Inside a motor's connection room, a power socket has to stand upright so that the harness can be plugged in by hand. The datum is the socket's front panel face, its centreline, and the pads below.

- Socket: body 31.5 x 21.3 mm, reaching 20 mm behind the panel face. Its sprung arms spread to 35.6 mm and catch behind a 2 mm panel. Its collar is 38.8 x 24.3 mm.
- Pads: two M4 threads, 10 and 21 mm behind the panel face, 8 mm to one side of the centreline. On a mirrored place they lie 8 mm to the other side, and the part must fit there too.
- The screws have heads 4 mm high and lie under the socket.
- Room: 33 mm above the pads, 25 mm to each side of the centreline.
- Plugging force: 60 N. Dry, warm air.
- 6,000 needed each year.

The socket's arms ask for a 2 mm panel, so the whole part is an angle of 2 mm galvanised sheet, stamped and bent once.

The window is 35.8 x 21.5 mm and starts 6.5 mm above the pads. The foot and a screw head take 6 mm of that, so the socket's body clears the heads by about half a millimetre. So low a window starts only 2.5 mm above the end of the bend, where one cut in the flat sheet wants about 4 mm, twice the thickness. Bending would pull its lower edge out of line, and the socket has just 0.2 mm of play in height, so the window is punched after the bend, at the price of a second press stroke. The model gives only the finished shape, so a comment at the sill's height states this order. The panel is 46 mm wide and 31.5 mm high, inside the room on all sides, and leaves 5.1 mm of sheet beside the window. Those two strips are the weakest place: 60 N at the socket's middle, 10.75 mm above the sill, bends them at about 95 MPa.

The foot is 27 mm long and has two rows of 4.5 mm holes, 8 mm on either side of the centreline. One row is used in each place, so no left and right versions are needed.

The model, in build123d:

```python
"""Power bracket."""

from build123d import *

BRACKET_T = 2
BRACKET_FOOT = 27
POWER_BRACKET = (46, 31.5)
BRACKET_HOLES = (-10, -21)
BRACKET_ROWS = 8  # a row of holes on each side of the middle, so that it fits left and right
BRACKET_CORNER_R = 2
WINDOW_ROOM = (4.3, 0.2)  # over the plug's width and height
WINDOW_SILL = 6.5  # only 2.5 above the end of the bend, so the window is punched after bending
WINDOW_R = 0.8
POWER_PLUG = (31.5, 21.3, 2, 10.16)
METRIC = {4: (0.7, 4.5, 7, 3), 5: (0.8, 5.5, 8.5, 4), 6: (1, 6.6, 10, 5), 8: (1.25, 9, 13, 6), 14: (2, 15.5, 21, 12)}


def window(plug):
    """Width and height of a plug's cut-out, and its middle above the bracket's foot."""
    width, height = plug[0] + WINDOW_ROOM[0], plug[1] + WINDOW_ROOM[1]
    return width, height, WINDOW_SILL + height / 2


size = POWER_BRACKET
plug = POWER_PLUG

(width, height), foot, opening = size, BRACKET_FOOT, window(plug)
with BuildPart() as bracket:
    with BuildSketch(Plane.XZ) as side:
        Polygon((-foot, 0), (0, 0), (0, height), (-BRACKET_T, height), (-BRACKET_T, BRACKET_T), (-foot, BRACKET_T), align=None)
        fillet(side.vertices().sort_by_distance((0, 0, 0))[0], 2 * BRACKET_T)
        fillet(side.vertices().sort_by_distance((-BRACKET_T, BRACKET_T, 0))[0], BRACKET_T)
    extrude(amount=width / 2, both=True)
    fillet(bracket.edges().filter_by(Axis.X).group_by(Axis.Z)[-1] + bracket.edges().filter_by(Axis.Z).group_by(Axis.X)[0], BRACKET_CORNER_R)
    with Locations(*[(x, side * BRACKET_ROWS) for x in BRACKET_HOLES for side in (1, -1)]):
        Hole(METRIC[4][1] / 2)
    with BuildSketch(Plane.YZ):
        with Locations((0, opening[2])):
            RectangleRounded(*opening[:2], WINDOW_R)
    extrude(amount=-BRACKET_T, mode=Mode.SUBTRACT)

result = bracket.part
```
